- Nine-way signal socket on the encoder cover of a servo motor, 5 V. A cable plug, or a soft cap before that, must seal on it against water jets. The plug has two M2 screws.
- Datum: middle of the cover's window, x across, y forward, in mm.
- Window: 9 x 7.4, corner radius 1.7. Tapped M2 holes at (-1.5, 6.2) and (1.5, -6.2), pan heads 4 across.
- Gasket beneath: 1.5 thick, to be held at 1.2.
- Contacts: 0.7 pin, 1.2 crimp barrel, latching over a 1.2 wall, pin 4 beyond it.
- The cover's flat ends at x = 8.8 where it is narrowest, and at y = 10.2. A notch takes away its corner where x is over 2.9 and y over 5.
- The brake socket nearby takes a plug for an 8.2 x 6.4 opening, keyed on a long wall. That plug must not enter here.
- 10,000 a year.

Nine contacts have to pass a 9 x 7.4 mm window, so they stand three by three, 2 mm apart one way and 1.9 mm the other. Each barrel has its own 1.3 mm tunnel, with just over half a millimetre of plastic between neighbours. Glass-filled PBT fills such walls and holds the latches when warm. The part is moulded, parting at its underside.

The base is 17 x 20 mm, inside the flat's outer edges, with one corner over the notch. On it stands a tray whose outer rim, 16 x 19 mm and 3.1 mm high, gives cap and plug a smooth face to seal on. Fixing screws and inserts lie inside that rim, so they stay dry. Feet 1.2 mm high set the gasket's squeeze.

The shroud's opening is also 8.2 x 6.4 mm, but its 1.6 mm key is on a short wall, which stops the brake's plug. Pins end 1.4 mm below the shroud's edge. A 5.2 mm collar guards the leads in the window.

CAD program (build123d, mm):

```python
"""Encoder socket. x and y are the brief's; z = 0 is the underside of the base, 1.2 above the cover's flat."""

from math import radians, tan
from build123d import *

M2_CLEAR = 2.2
MOULD_DRAFT = 1
INSERT_D = 3  # M2 heat-set inserts
SIGNAL_BASE, SIGNAL_STEP, SIGNAL_STEP_H = (17, 20), (16, 19), 3.1
ENCODER_SOCKET_H = 2.8
SIGNAL_SHROUD = (10, 8.2, 6.5)
SIGNAL_WINDOW = (9, 7.4)
SIGNAL_SCREWS = [(-1.5, 6.2), (1.5, -6.2)]  # under the cap or plug, which seals on the rim
SIGNAL_INSERTS, INSERT_BOSS_R = [(4.2, 6.2), (-4.2, -6.2)], 2.8  # for the plug's two M2 screws
SOCKET_FLOOR = 1.4
FOOT_H = 1.2
FOOT_D = 3.6
SIGNAL_PIN_D, SIGNAL_TUNNEL_D, SHROUD_WALL = 0.8, 1.3, 0.9
ENCODER_PINS = [(u, w) for u in (2, 0, -2) for w in (1.9, 0, -1.9)]
SIGNAL_KEY = 1.6
ENCODER_KEY = (4.1, 0)
SOCKET_WALL = 1.1
WINDOW_R = 1.7
PIN_WALL = 1.2
SIGNAL_PIN_SINK = 0.1
COLLAR_L, COLLAR_WALL = 5.2, 0.9  # lines the window under a socket
BOTTOM = (Align.CENTER, Align.CENTER, Align.MIN)
TOP = (Align.CENTER, Align.CENTER, Align.MAX)


def rounded(size, r, z=0, at=(0, 0)):
    with BuildSketch(Plane.XY.offset(z)) as sketch:
        with Locations(at):
            RectangleRounded(size[0], size[1], r)
    return sketch.sketch


def drafted(sketch, amount, draft):
    """The sketch extruded along z, its walls leaning in by the draft (out, if that is negative)."""
    solids = []
    for face in sketch.faces():
        plane = Plane((0, 0, face.center().Z), z_dir=(0, 0, amount))
        prism = Solid.extrude(face, (0, 0, amount))
        solids.append(prism.draft([f for f in prism.faces() if abs(f.normal_at().Z) < 0.5], plane, draft))
    return solids


def corner_notches(places, r, z=0):
    """Corner areas round the given places, out past both sides; kept out of the tray's pocket, they leave the inserts' bosses."""
    with BuildSketch(Plane.XY.offset(z)) as sketch:
        for x, y in places:
            with Locations((x + (r if x > 0 else -r), y + (r if y > 0 else -r))):
                RectangleRounded(4 * r, 4 * r, r)
    return sketch.sketch


def less(size, wall):
    return size[0] - 2 * wall, size[1] - 2 * wall


def screw_holes(places):
    with BuildPart(mode=Mode.PRIVATE) as part:
        with Locations([(x, y, -FOOT_H) for x, y in places]):
            Cylinder(M2_CLEAR / 2, FOOT_H + SOCKET_FLOOR, align=BOTTOM)
    return part.part


height = ENCODER_SOCKET_H
pins = ENCODER_PINS
key = ENCODER_KEY
rib = 0

rim, top, wall = height + SIGNAL_STEP_H, height + SIGNAL_SHROUD[2], height - SIGNAL_PIN_SINK
mouth = -COLLAR_L if rib else 0
with BuildPart() as socket:
    add(drafted(rounded(SIGNAL_BASE, 1.5), height, MOULD_DRAFT))
    add(drafted(rounded(SIGNAL_STEP, 1.2, height), SIGNAL_STEP_H, MOULD_DRAFT))
    tray = rounded(less(SIGNAL_STEP, SOCKET_WALL), 0.6, rim) - corner_notches(SIGNAL_INSERTS, INSERT_BOSS_R, rim)
    add(drafted(tray, SOCKET_FLOOR - rim, 0.6), mode=Mode.SUBTRACT)
    add(drafted(rounded(SIGNAL_SHROUD, 1.5, SOCKET_FLOOR), top - SOCKET_FLOOR, 0.6))
    inside = rounded(less(SIGNAL_SHROUD, SHROUD_WALL), 0.6, top) - rounded((SIGNAL_KEY, SIGNAL_KEY), 0.3, top, key)
    add(drafted(inside, wall + PIN_WALL - top, 0.6), mode=Mode.SUBTRACT)
    collar = less(SIGNAL_WINDOW, 0.1)
    add(drafted(rounded(collar, WINDOW_R - 0.1), -COLLAR_L, 0.6))
    with BuildSketch(Plane.XY.offset(-COLLAR_L), mode=Mode.PRIVATE) as plan:
        RectangleRounded(*less(collar, COLLAR_WALL), 0.7)
        if rib:
            Rectangle(rib, collar[1], mode=Mode.SUBTRACT)
    add(drafted(plan.sketch, COLLAR_L + (wall if rib else 0), 0.6), mode=Mode.SUBTRACT)
    with Locations(SIGNAL_SCREWS):
        Cylinder(FOOT_D / 2, FOOT_H, align=TOP)
    add(screw_holes(SIGNAL_SCREWS), mode=Mode.SUBTRACT)
    with Locations([(*p, SOCKET_FLOOR) for p in SIGNAL_INSERTS]):
        Cylinder(INSERT_D / 2, rim - SOCKET_FLOOR, align=BOTTOM, mode=Mode.SUBTRACT)
    with Locations([(*p, mouth) for p in pins]):
        Cone(SIGNAL_TUNNEL_D / 2 + (wall - mouth) * tan(radians(0.55)), SIGNAL_TUNNEL_D / 2, wall - mouth, align=BOTTOM, mode=Mode.SUBTRACT)
        Cylinder(SIGNAL_PIN_D / 2, wall + PIN_WALL - mouth, align=BOTTOM, mode=Mode.SUBTRACT)

result = socket.part
```
